Inside a robot joint, magnetic encoders sit about 14 mm behind the motor. A screen between them must keep the motor's stray field away.

Datum: front face of the rear housing, z = 0, positive to the rear.
- The screen is bonded to that face.
- Motor winding ends at z = -1.5 mm; it must not be touched.
- The motor housing's bore round the screen is 60.8 mm. It ends on a shoulder at z = -0.5 mm, where it narrows to 60 mm.
- A turning spacer, 27.2 mm outside, passes through the middle.
- The rear ball bearing starts at z = 0. Its inner ring reaches 27.2 mm and turns; its outer ring starts at 29.8 mm, and the screen has to keep it from creeping forward.
- Three motor leads pass in a tangential row, 3 mm apart, 22.5 mm from the axis.
- Dry, up to 85 °C; 3,000 a year.

Stray field needs an easy path round the encoders, which means soft iron; aluminium sheet would let it through. DC01 sheet does it, laser cut flat and zinc plated against rust.

Of the 1.5 mm in front of the housing I use 0.5 mm for sheet, zinc and glue, which leaves 1 mm of air to the winding. The outside is 60.4 mm, so the disc drops into the 60.8 mm bore without fitting work. Its rim overlaps the shoulder there by 0.2 mm, though, and the gap between shoulder and rear housing is just 0.5 mm. Sheet of 0.5 mm would fill it; zinc (2 x 0.008 mm) and a glue film of 0.05 mm add about 0.07 mm, which would hold the rear housing that far off its seat. So the sheet is 0.4 mm thick, which leaves 0.08 mm for the glue. Much thinner would spoil the bond: the rotor's magnets pull the disc on to the shoulder while the glue is wet, and the film has to reach it there. The price is flux: 0.4 mm carries a fifth less than 0.5 mm before it saturates, so the encoders still have to be read with the motor at peak current before the first batch is cut.

The hole has two limits. It must clear the turning spacer and inner ring, and it must still overlap the outer ring, which starts at 29.8 mm. At 29 mm it runs 0.9 mm clear of the spacer and covers the outer ring's edge by 0.4 mm all round.

One slot, 10.5 x 4.5 mm, takes all three leads. A single slot is easier to thread than three holes, and the rest of the ring stays whole.

The part in build123d (millimetres):

```python
"""Large shield. Soft steel that keeps the motor's field from the encoders.

Here z = 0 is the face toward the motor, 0.5 in front of the rear housing's face; z runs to the rear.
"""

import math
from dataclasses import dataclass
from build123d import *

CLEAR = {2: 2.2, 2.5: 2.7, 3: 3.2, 4: 4.3, 5: 5.5, 6: 6.6}


@dataclass(frozen=True)
class Seam:
    """Two tube ends that meet, each with a row of radial screws under a black band."""

    outer: float
    bore: float
    pitch: float  # between the two rows
    band: float  # width
    screw: float
    screw_length: float
    count: int
    phases: tuple  # of the row in an output disc and of the other one, in steps of their circle
    wall: float  # of the cast necks that end in it


BASE_SEAM = Seam(outer=84, bore=78, pitch=14.5, band=7.5, screw=3, screw_length=8, count=8, phases=(0.25, 0.5), wall=5.5)
BEARING_WIDTH = 4  # series 6700, sealed
END_TURNS = 2.5  # winding beyond the stator's stack
LEAD_CLEAR = 2.5  # the motor leads leave it this far outside the rotor, at least
SHIELD_ROOM, BOARD_THICKNESS = 0.5, 1.6
SHIELD_THICKNESS = 0.4  # the rest of its room is for zinc and glue
LEAD_ANGLE = 180
CORD_GROOVE = (1.1, 0.6)
CORD_LAND = 0.5
PILOT_LIP = (1, 1.5)
STAR_LIFT = 1.5
STAR_THICKNESS = 1.5
STAR_RING = 3.2
FRICTION_WIDTH = 2.8
FRICTION_WASHER = 0.5
PIN_ROOM = (0.5, 0.3)
MAGNET_THICKNESS, SENSOR_ROOM = 1.7, 2.3  # the pins of the headers stand 1.8 out of the board
POLE, ENCODER_TRACK = 1.28, 2  # length of a pole; width of the master track, and of the nonius track inside it
BUS_BORE = 2.8
STEM_WEB = 0.9
LARGE_PORTS = {"J1": (17.5, -14, 0), "J2": (9, -20.5, 0), "J3": (0, 19, 0), "J4": (0, -19, 0), "J6": (8, 15, 0)}
SMALL_PORTS = {"J1": (9.5, -9.5, 90), "J2": (6.5, -15, 0), "J3": (0, 15.5, 0), "J4": (0, -15.5, 0), "J6": (9.8, 16.5, 150)}


@dataclass(frozen=True)
class Solenoid:
    """Holds the pin of a brake clear of its star."""

    name: str
    length: float
    width: float
    ears: tuple  # width, distance from the front, distance between the screws
    guide: float  # length, round the pin
    stroke: float
    plunger: float  # length
    lead: float  # where it leaves, from the front
    watts: float  # without end
    newtons: float  # across the stroke, on 24 V
    grams: tuple  # body and pin


LONG_SOLENOID = Solenoid("Brake", length=11, width=11, ears=(4.4, 5.5, 15.6), guide=2, stroke=2, plunger=5, lead=7.5, watts=1, newtons=1.1, grams=(7, 0.8))


@dataclass(eq=False)
class Module:
    """One size of joint. Its z runs from the face of the output disc back to the drive board."""

    name: str
    seam: Seam  # where the module lies in a tube; None if it only sits in a barrel
    seat: float  # diameter in the link
    screw: float
    count: int  # screws in each circle
    frame: int  # size of the strain wave gear
    ratio: int
    torque: tuple  # rated and peak, N m
    teeth_d: float
    ring_d: float  # rigid ring, round its threads
    rollers: tuple  # diameter, pitch circle
    out_circle: float
    gear_circle: float
    lengths: tuple  # output disc, rigid ring, mount ring, flexspline's brim, housing's floor, housing's flange
    screw_lengths: tuple  # disc, gear, link, barrel
    dowel: tuple  # diameter, length, depth in the rigid ring and in the mount ring
    dowel_angle: float  # a spigot centres each face, and one dowel clocks it
    motor: tuple  # diameter, stack, rotor diameter, N m
    shaft: tuple  # diameter, its bearings' outside, their number
    stem: tuple  # the same
    power_bore: float
    grip: tuple  # diameter of the wire grip, and of the power pair in it
    seal_width: float
    board: tuple  # diameter, centre hole, screw circle
    pole_pairs: tuple  # of the output ring and of the motor ring
    spring: tuple  # of the brake: sheet, fitted height, newtons
    solenoid: Solenoid
    magnet_seat: float  # on the shaft's end; the brake's nut passes over it

    def __post_init__(self):
        self.disc, ring, mount, brim, floor, flange = self.lengths
        self.motor_d, self.stack, self.rotor_d, _ = self.motor
        self.shaft_d, self.stem_d, self.can_d = self.shaft[0], self.stem[0], self.motor_d + 4
        self.spigot_d, self.chamber_d = self.motor_d + 0.8, self.board[0] - 10
        self.lip_d = self.teeth_d - 6  # the disc's pilot in the rigid ring
        self.disc_cord_d, self.brim_cord_d = self.teeth_d - 0.2, self.gear_circle - CLEAR[self.screw] - 3
        self.diaphragm_d = self.brim_cord_d - CORD_GROOVE[0] - 2 * CORD_LAND  # the flexspline is clamped outside it only
        self.gear_seal_d = self.gear_circle + self.screw + 1
        self.pilot_d = self.seat - 2 * PILOT_LIP[0]  # centres output bearing, flexspline and motor on each other
        self.bores = {"power": ((STEM_WEB + BUS_BORE) / 2, self.power_bore), "bus": (-(STEM_WEB + self.power_bore) / 2, BUS_BORE)}  # y, diameter
        self.output_track, self.motor_track = (round(pairs * POLE / math.pi - ENCODER_TRACK / 2, 1) for pairs in self.pole_pairs)  # radius between a ring's tracks
        self.small = self.name == "Small"
        self.lead_radius, self.lead_pitch, self.lead_slot = (16.5, 2.2, 3.5) if self.small else (21.5, 3, 4.5)
        self.lead_exit = max(self.lead_radius, self.rotor_d / 2 + LEAD_CLEAR)  # from the winding, through shield and rear housing
        self.ports = {**(SMALL_PORTS if self.small else LARGE_PORTS), "J5": (-self.lead_radius, 0, 90)}
        self.mount_bore = self.gear_circle - 2 * self.screw - 4
        self.root_d, self.friction_d = self.shaft_d + 2 * STAR_RING, self.shaft_d + 2 * FRICTION_WIDTH
        self.solenoid_at = self.root_d / 2 + PIN_ROOM[1] + self.solenoid.stroke
        self.star_d = 2 * (self.solenoid_at - PIN_ROOM[0])
        self.window = self.solenoid.ears[2] + self.solenoid.ears[0] + 1  # for the solenoid, in the rear housing's wall
        self.notched = self.solenoid_at + self.solenoid.length > self.spigot_d / 2  # the solenoid reaches into the main housing's rim
        self.flat = self.shaft_d / 2 - 0.2 * (self.shaft_d - self.stem[1])  # from the axis; it drives the wave generator
        self.ring_end = self.disc + ring
        self.mount_end = self.ring_end + mount
        self.housing_face = self.mount_end + brim
        self.floor, self.flange_end = self.housing_face + floor, self.housing_face + flange
        self.hub_start, self.hub_d = self.floor - BEARING_WIDTH - 1 - self.seal_width, self.shaft[1] + 5
        self.stack_start = self.floor + END_TURNS + 0.5
        self.stack_end = self.stack_start + self.stack
        self.shield_at = self.stack_end + END_TURNS + 1
        self.rear_start = self.shield_at + SHIELD_ROOM
        self.chamber = self.rear_start + BEARING_WIDTH + 1
        self.star_at = self.chamber + STAR_LIFT
        self.spring_at = self.star_at + STAR_THICKNESS + FRICTION_WASHER
        self.nut_at = self.spring_at + self.spring[1]
        self.shaft_start, self.shaft_end = self.disc + 1.8, self.chamber + 8.5
        self.stem_end = self.shaft_end + 0.5 + MAGNET_THICKNESS
        self.board_at = self.stem_end + SENSOR_ROOM
        self.board_top = self.board_at + BOARD_THICKNESS
        self.seam_at = (self.disc + self.seam.pitch) / 2 if self.seam else None


LARGE = Module(
    "Large", BASE_SEAM, seat=78, screw=3, count=8, frame=20, ratio=100, torque=(60, 107), teeth_d=51, ring_d=64, rollers=(2, 62.5), out_circle=57.5, gear_circle=70.5,
    lengths=(7, 8.5, 6, 1.5, 3, 6.5), screw_lengths=(8, 16, 12, 10), dowel=(3, 14, 3.8, 2.8), dowel_angle=259,
    motor=(60, 20, 40, 0.8), shaft=(25, 32, 6705), stem=(15, 21, 6702),
    power_bore=5.8, grip=(18, 3.4), seal_width=4, board=(54, 15, 49), pole_pairs=(28, 42), spring=(0.6, 0.95, 265), solenoid=LONG_SOLENOID, magnet_seat=24)


def polar(radius, angle):
    return radius * math.cos(math.radians(angle)), radius * math.sin(math.radians(angle))


def broken(points):
    """An outline in which each corner given as (r, z, c) is chamfered by c."""
    out = []
    for k, p in enumerate(points):
        if len(p) == 2:
            out.append(p)
            continue
        for q in (points[k - 1], points[(k + 1) % len(points)]):
            share = p[2] / math.dist(p[:2], q[:2])
            out.append((p[0] + (q[0] - p[0]) * share, p[1] + (q[1] - p[1]) * share))
    return out


def turned(points):
    """A half section of (radius, z) points, revolved about z."""
    with BuildPart() as part:
        with BuildSketch(Plane.XZ):
            with BuildLine():
                Polyline(*broken(points), close=True)
            make_face()
        revolve(axis=Axis.Z)
    return part.part


def ring_section(bore, outer, start, end, edge=0):
    c = (edge,) if edge else ()
    return [(bore / 2, start, *(c if bore else ())), (outer / 2, start, *c), (outer / 2, end, *c), (bore / 2, end, *(c if bore else ()))]


def ring(bore, outer, start, end, edge=0):
    return turned(ring_section(bore, outer, start, end, edge))


def lead_way(m):
    """The slot that the three motor leads pass."""
    with BuildSketch() as slot:
        with Locations(polar(m.lead_exit, LEAD_ANGLE)):
            SlotCenterToCenter(2 * m.lead_pitch, m.lead_slot, rotation=LEAD_ANGLE + 90)
    return slot.sketch


m = LARGE

with BuildPart() as part:
    add(ring(m.shaft_d + 4, m.spigot_d - 0.4, 0, SHIELD_THICKNESS))
    extrude(lead_way(m), amount=SHIELD_THICKNESS, mode=Mode.SUBTRACT)

result = part.part
```
